- Lifts a loose flat lid off a microplate opening, with two or three gloved fingers.
- Lid: acrylic, 2 mm thick, 122 x 138 mm, about 40 g. It has two 3.2 mm holes, 66 mm apart, on its long centre line.
- Datum: the lid's underside. The microplate's top lies 10.6 mm below it and must not be touched.
- Above the lid, 60 mm are free.
- Fingers need at least 15 mm under the grip.
- The handle must not turn or wobble, nor crack the acrylic.
- Wiped with disinfectant; lifted some twenty times a day.
- 400 a year.

With two holes and a very light lid, the simplest handle is a loop of 3 mm wire whose legs pass through the holes. Two legs can't turn, and the wire serves as its own screw.

Each end has an M3 thread from 6 mm below the lid's underside to 6 mm above it, so a nut on either face clamps the acrylic squarely instead of pulling on it. The ends stop 4.6 mm short of the microplate.

The grip's centre is 21 mm above the datum, which leaves 17.5 mm for fingers over the lid. The bends have a centreline radius of 5 mm and start well above the threads. The wire is 304 stainless steel, threaded while straight, then bent and powder coated black. The 12 mm of thread on each leg are masked for the coating, as an M3 nut won't run over powder.

The model, in build123d:

```python
"""Lid handle."""

from build123d import *

LID_HANDLE_L, LID_HANDLE_H, LID_HANDLE_END, LID_HANDLE_R, LID_HANDLE_D = 66, 21, -6, 5, 3

half = LID_HANDLE_L / 2
with BuildPart() as handle:
    with BuildLine(Plane.YZ):
        FilletPolyline((-half, LID_HANDLE_END), (-half, LID_HANDLE_H), (half, LID_HANDLE_H), (half, LID_HANDLE_END), radius=LID_HANDLE_R)
    with BuildSketch(Plane.XY.offset(LID_HANDLE_END)):
        with Locations((0, -half)):
            Circle(LID_HANDLE_D / 2)
    sweep()

result = handle.part
```
